- Floor and rear panel that carry the works of a mains-powered bench cycler; the protective earth ends here.
- Datum: centre line, body's front, bench.
- Plastic base: four posts, tops at z = 15, (±92, 55) and (±92, 385), M3 screws from below. Its floor is at z = 11. Its rear opening narrows to 213 mm at the sill.
- Power supply: M4 threads at (±25, 195) and (±25, 345).
- Driver board, underside at z = 23: holes at x = -93, 20, 93, y = 45 and 111.
- Duct stand: M3 screws from above at (±76, 220) and (±76, 350).
- Rear face, inside at y = 399.6: air duct 129.6 x 63 mm centred at z = 121.5; mains inlet 27.1 x 47.1 mm at (-85, z 58), M3 screws 20 mm to either side; Ethernet socket at (88, z 58), M3 threads 15 mm above and below; housing screws at (±114.5, z 168).
- Wiring: M4 earth stud at (-92, 315); mains wires tied down at (-92, 175) and (-92, 270), the lid's cable at (92, 170) and (92, 310).
- Deck above the panel: hollow to z = 172.5 within x = ±102.5; ledge at z = 168 out to ±109.5.
- Load: 11 kg plus 50 N.
- 2,000 yearly.

One bent sheet makes floor and rear panel, so a single stud earths both. It is 1.5 mm galvanised steel, laser cut and bent; 2,000 a year is few for a press tool.

The floor spans 330 mm between the base's posts. Taking 158 N at the middle, a flat sheet (59 mm⁴) would sag about 10 mm and touch the plastic floor 4 mm below. Kerbs 13 mm high along both sides raise the section to about 1,750 mm⁴, and the sag falls to 0.3 mm. Reliefs are cut where the kerbs end before the rear bend.

The panel has sixteen 5 x 58 mm slots, only where the duct ends, so that warm air is not drawn back in elsewhere. They are too narrow for a finger. From z = 24 up the panel widens to 240 mm and covers the base's opening from outside; below that a slit of up to 3 mm stays open at each side, too narrow for a finger. Two notches in its top edge let the deck's ledge pass.

Nuts and standoffs are pressed in, because the underside is out of reach after assembly. The panel's edges are broken by 0.3 mm for hands.

The part in CadQuery (millimetres):

```python
"""Chassis. The origin lies on the centre line at bench height, 200 mm behind the body's front."""

import cadquery as cq

SIDES = (-1, 1)
WALL = 3
LIGHT = 1.5
M4 = 4
M3_CLEAR = 3.4
M4_CLEAR = 4.5
STANDOFF = 8
CLINCH_HOLE = 4.2
REAR = 199
DECK = 175
FEET = [(x, y) for x in (-92, 92) for y in (-145, 185)]
REAR_GAP, REAR_SCREWS = 111, [(x, 168) for x in (-114.5, 114.5)]
CHASSIS = 15
PANEL = REAR + 0.6
CHASSIS_HALF, CHASSIS_FRONT, KERB, KERB_END, EDGE_BREAK = 104, -161, 13, 178, 0.3
STAND_SCREWS = [(x, y) for x in (-76, 76) for y in (20, 150)]
SUPPLY_Y, SUPPLY_HOLES = 70, [(x, y) for x in (-75, 75) for y in (-25, 25)]
DRIVER_AT = (0, -122, CHASSIS + STANDOFF)
DRIVER_HOLES = [(x, y) for x in (-93, 20, 93) for y in (-33, 33)]
FANS = [(x, 122) for x in (-30.5, 30.5)]
INLET_AT, INLET_SCREWS = (-85, 58), (-20, 20)
LAN_AT = (88, 58)
LAN_SCREWS = (-15, 15)
EARTH = (-92, 115)
BODY_TIES = [(-92, 70), (-92, -25), (92, 110), (92, -30)]
DECK_HALF = 105
DECK_RIM = 168
LEDGE = 4.5


def tie_slots():
    """Two slots, with a bar between them for a cable tie; the wires run along y."""
    return cq.Sketch().rarray(8, 1, 2, 1).rect(3, 6).reset().vertices().fillet(1)


deburred = True

x, wing, top, notch, low = CHASSIS_HALF, REAR_GAP + 9, DECK - WALL, (DECK_HALF - WALL, DECK_HALF + LEDGE + 0.5), DECK_RIM - 0.3
bend = 2 * LIGHT  # outside radius of the bends

# front view of the rear panel; a third number rounds that corner
right = [(x, 0), (x, 24, 2), (wing, 24, 3), (wing, top, 3), (notch[1], top, 1), (notch[1], low), (notch[0], low), (notch[0], top, 1)]
outline = (
    cq.Workplane("XZ")
    .polyline([c[:2] for c in right] + [(-c[0], c[1]) for c in right[::-1]])
    .close()
    .extrude(-210)
)
for u, z, *radius in right:
    if radius:
        outline = (
            outline.edges("|Y")
            .filter(lambda e: abs(abs(e.Center().x) - u) < 0.01 and abs(e.Center().z - z) < 0.01)
            .fillet(radius[0])
        )

# rear panel, with the strip of floor behind the kerbs
chassis = (
    cq.Workplane("YZ")
    .moveTo(KERB_END, CHASSIS)
    .hLineTo(PANEL + LIGHT - bend)
    .tangentArcPoint((bend, bend))
    .vLineTo(top)
    .hLineTo(PANEL)
    .vLineTo(CHASSIS + bend)
    .tangentArcPoint((-LIGHT, -LIGHT))
    .hLineTo(KERB_END)
    .close()
    .extrude(wing, both=True)
    .intersect(outline)
)
chassis = chassis.cut(
    cq.Workplane(origin=(0, KERB_END, CHASSIS))
    .pushPoints([(s * x, 0) for s in SIDES])
    .box(6 * LIGHT, 8, LIGHT, centered=(True, True, False))  # bend relief
)

# floor and kerbs
chassis = chassis.union(
    cq.Workplane("XZ", origin=(0, KERB_END, 0))
    .moveTo(-x, CHASSIS + KERB)
    .vLineTo(CHASSIS + bend)
    .tangentArcPoint((bend, -bend))
    .hLineTo(x - bend)
    .tangentArcPoint((bend, bend))
    .vLineTo(CHASSIS + KERB)
    .hLineTo(x - LIGHT)
    .vLineTo(CHASSIS + bend)
    .tangentArcPoint((-LIGHT, -LIGHT))
    .hLineTo(-x + bend)
    .tangentArcPoint((-LIGHT, LIGHT))
    .vLineTo(CHASSIS + KERB)
    .close()
    .extrude(KERB_END - CHASSIS_FRONT)
)

# holes in the floor
floor = cq.Workplane("XY", origin=(0, 0, CHASSIS))
for d, at in (
    (CLINCH_HOLE, FEET + STAND_SCREWS + [(x, DRIVER_AT[1] + y) for x, y in DRIVER_HOLES]),
    (M4_CLEAR, [(y, SUPPLY_Y - x) for x, y in SUPPLY_HOLES]),
    (M4, [EARTH]),
):
    chassis = chassis.cut(floor.pushPoints(at).circle(d / 2).extrude(LIGHT))
chassis = chassis.cut(floor.pushPoints(BODY_TIES).placeSketch(tie_slots()).extrude(LIGHT))

# vents, cut-outs and holes in the rear panel
rear = cq.Workplane("XZ", origin=(0, PANEL, 0))
chassis = chassis.cut(
    rear.center(0, FANS[0][1] - 1).rarray(7.5, 1, 16, 1).slot2D(58, 5, 90).extrude(-LIGHT)
)
for at, width, height, radius in ((INLET_AT, 27.5, 47.5, 2), (LAN_AT, 17, 15, 1)):
    chassis = chassis.cut(
        rear.pushPoints([at]).rect(width, height).extrude(-LIGHT).edges("|Y").fillet(radius)
    )
for d, at in (
    (CLINCH_HOLE, [(INLET_AT[0] + x, INLET_AT[1]) for x in INLET_SCREWS]),
    (M3_CLEAR, [(LAN_AT[0], LAN_AT[1] + z) for z in LAN_SCREWS] + REAR_SCREWS),
):
    chassis = chassis.cut(rear.pushPoints(at).circle(d / 2).extrude(-LIGHT))

if deburred:  # hands meet the rear panel's outline, vents and cut-outs
    chassis = (
        chassis.faces(">Y")
        .edges("not <Z")
        .filter(lambda e: not e.IsClosed())
        .chamfer(EDGE_BREAK)
    )

result = chassis
```
